We need the long side member that stiffens a thin welding table top from below, 6,000 a year. Take the plate's underside and the member's mid-length as datum. The plate is 4 mm steel with 16 mm holes at ±25, ±75 and so on to ±425 along the member. One row of holes lies 16 outside its outer face, the next 34 inside.

Clamp hooks swing all round in every hole, 25 from its centre and up to 9 below the plate. Keep 10 mm free there wherever they pass.

At each end the outer face is fixed to an upright corner piece, flat from 315 to 406 from mid-length and from 10 to 40 below the plate. Three cross members butt on the inner face at 0 and ±200, between 10 and 32 below the plate. Lower down they leave 23 free, measured from your outer face. The load is 1 kN, spread along the length. It lives among spatter and damp.

The member has to support the plate and still let hooks pass, so it touches the plate only between holes. Seventeen teeth, 8 wide and 10 high, stand at 50 pitch from mid-length. The nearest tooth corner is 26.4 from a hole's centre, against the hook's 25. The rounded tooth roots come inside that 25 only from 9.3 below the plate, so they take 0.7 of your 10 mm there. Hooks reach down only 9 and still pass, but your 10 is missed as drawn: the gaps between the teeth must be cut 10.7 deep, with the same R4. That leaves the section 29.3 deep there, with a modulus of about 597 mm³ and 169 MPa under your load, still below the yield.

I blank it with its teeth from 3 mm S235 and bend a 20 mm flange along the bottom, which stays inside the 23 left by the cross members. It is 40 deep and 808 long, so its ends stop at 404, short of the corner pieces' bends. The inside bend radius is one thickness.

Between teeth the section is 30 deep, with a modulus of about 625 mm³. Simply supported, 1 kN gives 1,000 x 808 / 8 = 101 N m and 162 MPa, below the yield of 235. Tooth roots have R4, because the edge is notched where it is stressed. Powder coat follows after welding.

CAD program (build123d, mm):

```python
"""Long frame rail. Its origin lies at mid-length on the outer face, at the rail's bottom; the plate's underside is at z = 40, and y points inward."""

from build123d import *

PITCH = 50
COLUMNS = 18
FRAME_H = 40
FRAME_W = 20
FRAME_T = 3
TOE_ROOM = 10  # between its teeth the rail stays so far under the plate, so that clamp hooks can pass
TOOTH_W, TOOTH_ROOT = 8, 4  # the plate lies on the rails' teeth, which stand midway between the holes
BLANK_R = 1.5  # corners of stamped blanks
FRAME_LONG = (COLUMNS - 2) * PITCH + TOOTH_W


def rounded(corners):
    """A polygon from (x, y, corner radius)."""
    with BuildSketch() as polygon:
        Polygon(*[corner[:2] for corner in corners], align=None)
        for x, y, radius in corners:
            if radius:
                fillet(polygon.vertices().sort_by_distance((x, y, 0))[0], radius)
    return polygon.sketch


def teeth(count):
    """A rail's upper edge, from left to right: (x, z, corner radius)."""
    side, root = TOOTH_W / 2, FRAME_H - TOE_ROOM
    tooth = [(-side, root, TOOTH_ROOT), (-side, FRAME_H, BLANK_R), (side, FRAME_H, BLANK_R), (side, root, TOOTH_ROOT)]
    return [(x + (k - (count - 1) / 2) * PITCH, z, r) for k in range(count) for x, z, r in tooth]


LONG_WEB = [(-FRAME_LONG / 2, 2 * FRAME_T, 0), *teeth(COLUMNS - 1)[1:-1], (FRAME_LONG / 2, 2 * FRAME_T, 0)]
web = LONG_WEB

with BuildPart() as rail:
    with BuildSketch(Plane.XZ):
        add(rounded(web))
    extrude(amount=FRAME_T, dir=(0, 1, 0))
    with BuildSketch(Plane.YZ):
        RectangleRounded(2 * FRAME_W, FRAME_H, 2 * FRAME_T, align=Align.MIN)
        with Locations((FRAME_T, FRAME_T)):
            RectangleRounded(2 * FRAME_W, FRAME_H, FRAME_T, align=Align.MIN, mode=Mode.SUBTRACT)
        Rectangle(FRAME_W, 2 * FRAME_T, align=Align.MIN, mode=Mode.INTERSECT)
    extrude(amount=web[-1][0], both=True)
    fillet(rail.edges().filter_by(Axis.Z).group_by(Axis.Y)[-1], BLANK_R)

result = rail.part
```
